An equipment cage stands in a cabinet on four angle-shaped uprights. At the front pair and at the rear pair, a cross piece must hold the uprights at their distance and fix them to the cabinet's floor.

- The uprights' side legs are 50 mm deep, and their inner faces stand 442 mm apart. The uprights themselves rest on the floor and carry the weight.
- The floor has M5 threads 170 mm either side of the centre line, 27 mm in from the uprights' outer face.
- With the cabinet leaned 10°, the loaded cage of 340 kg pushes sideways with 580 N, half of it on each cross piece.
- At the rear, an earth stud with a 24 mm flange is welded on, 110 mm from the centre line.
- Dry room, unpainted; 2,000 a year.

As the uprights carry the weight, this piece only has to tie and locate, against about 290 N. Galvanised sheet of 1.5 mm is enough.

It is a shallow channel, 442 mm wide outside, with its back on the floor and a 25 mm lip turned up at each end. The lips lie flat against the uprights' legs, where spot-weld electrodes reach them from both sides. The piece is 50 mm long, like the legs, and its screws sit on its middle line. That sets it 2 mm back from the uprights' outer face.

The holes are 7 mm for M5 screws, so the welded cage can shift 1 mm each way to find the threads. The flat back also gives the earth stud its seat. Punching and two folds make it, and front and rear are the same.

The part in FreeCAD (millimetres):

```python
"""Cage foot."""

import FreeCAD as App
import Part
from FreeCAD import Vector

BAY_T = 1.5
CAGE_X = 221
UPRIGHT_LEG = 50
SHELF_LIP = 25
CAGE_FOOT_X = 170


def rounded_box(half_x, z, height, radius):
    """Box centred in x and y, its two bottom edges along y rounded."""
    box = Part.makeBox(
        2 * half_x, UPRIGHT_LEG, height, Vector(-half_x, -UPRIGHT_LEG / 2, z)
    )
    edges = []
    for edge in box.Edges:
        a, b = [v.Point for v in edge.Vertexes]
        if abs(a.x - b.x) < 1e-6 and max(a.z, b.z) < z + 1e-6:
            edges.append(edge)
    return box.makeFillet(radius, edges)


inside = rounded_box(CAGE_X - BAY_T, BAY_T, SHELF_LIP - BAY_T, BAY_T)

holes = [
    Part.makeCylinder(7 / 2, BAY_T, Vector(x, 0, 0))
    for x in (-CAGE_FOOT_X, CAGE_FOOT_X)
]

result = rounded_box(CAGE_X, 0, SHELF_LIP, 2 * BAY_T).cut(inside)
for hole in holes:
    result = result.cut(hole)
result = result.removeSplitter()

Part.show(result)
```
